In the collision sensor of a welding robot, a spring pushes a piston down on the torch holder. When the torch is hit, the holder tips, lifts the piston and so opens a switch. The piston must never jam.

Zero is the top of the holder at rest, up positive. The holder's flat top is 34 mm in diameter, so when it tips it lifts the piston as much as 17 mm off the axis. The piston slides in a 54 mm bore, which ends at +32 mm. The spring, 40 mm outside and 33.6 mm inside diameter, presses with 200 N and needs 32 mm of length below a cap whose face is at +35 mm. The piston must meet that cap after 6 mm of travel. The switch's plunger points down at radius 22.8 mm, with its tip at +4 mm. A 20 mm cable end stands up through the middle and tips with the holder.

We need 1,000 a year.

An off-centre lift tilts a short piston until it locks, so the guide length decides this part. The cap and the 6 mm of travel allow a piston 29 mm high, with 28.5 mm of guide. Lifted 17 mm off the axis, it would lock only at a friction of 28.5 / (2 × 17) = 0.84. At 0.1, friction adds about 14% to the lifting force. Over the last 3 mm of travel the piston's top leaves the bore, and the guide shortens to 25.5 mm. There it would lock at 25.5 / (2 × 17) = 0.75, and a friction of 0.1 adds about 15%.

The piston is a thin cup of 6061 aluminium, light enough to follow the spring at once. It is turned from hollow bar, outside and inside in one chucking, so the two run true. A PTFE coat and grease keep friction low. The outside is 53.9 mm, and the coat takes 0.04 mm of the 0.1 mm play.

The floor is 3 mm thick, with a shallow 40.6 mm recess that centres the spring. The ledge round it, at +4 mm, meets the switch. A 28 mm hole leaves 4 mm round the cable end and a ring for the holder to push on.

CAD program (CadQuery, mm):

```python
"""Sensor piston.

Heights count from the robot's tool flange; the holder's top, which is the brief's zero, lies at -48.
"""

import cadquery as cq

LEAD = 0.5  # lead-in chamfer
HOLDER_TOP = -48
SENSOR_BORE = 54
SENSOR_STROKE = 6
PISTON_PLAY = 0.1
SPRING_FITTED = 32
SPRING_D = 40

PISTON_FLOOR = HOLDER_TOP + 3
SPRING_TOP = PISTON_FLOOR + SPRING_FITTED
PISTON_TOP = SPRING_TOP - SENSOR_STROKE
SENSOR_PISTON = [(28, HOLDER_TOP), (SENSOR_BORE - 1, HOLDER_TOP), (SENSOR_BORE - PISTON_PLAY, HOLDER_TOP + LEAD), (SENSOR_BORE - PISTON_PLAY, PISTON_TOP), (51, PISTON_TOP),
                 (51, PISTON_FLOOR + 1), (SPRING_D + 0.6, PISTON_FLOOR + 1), (SPRING_D + 0.6, PISTON_FLOOR), (28, PISTON_FLOOR)]

piston = (
    cq.Workplane("XZ")
    .polyline([(d / 2, z) for d, z in SENSOR_PISTON])
    .close()
    .revolve(360, (0, 0, 0), (0, 1, 0))
)

result = piston
```
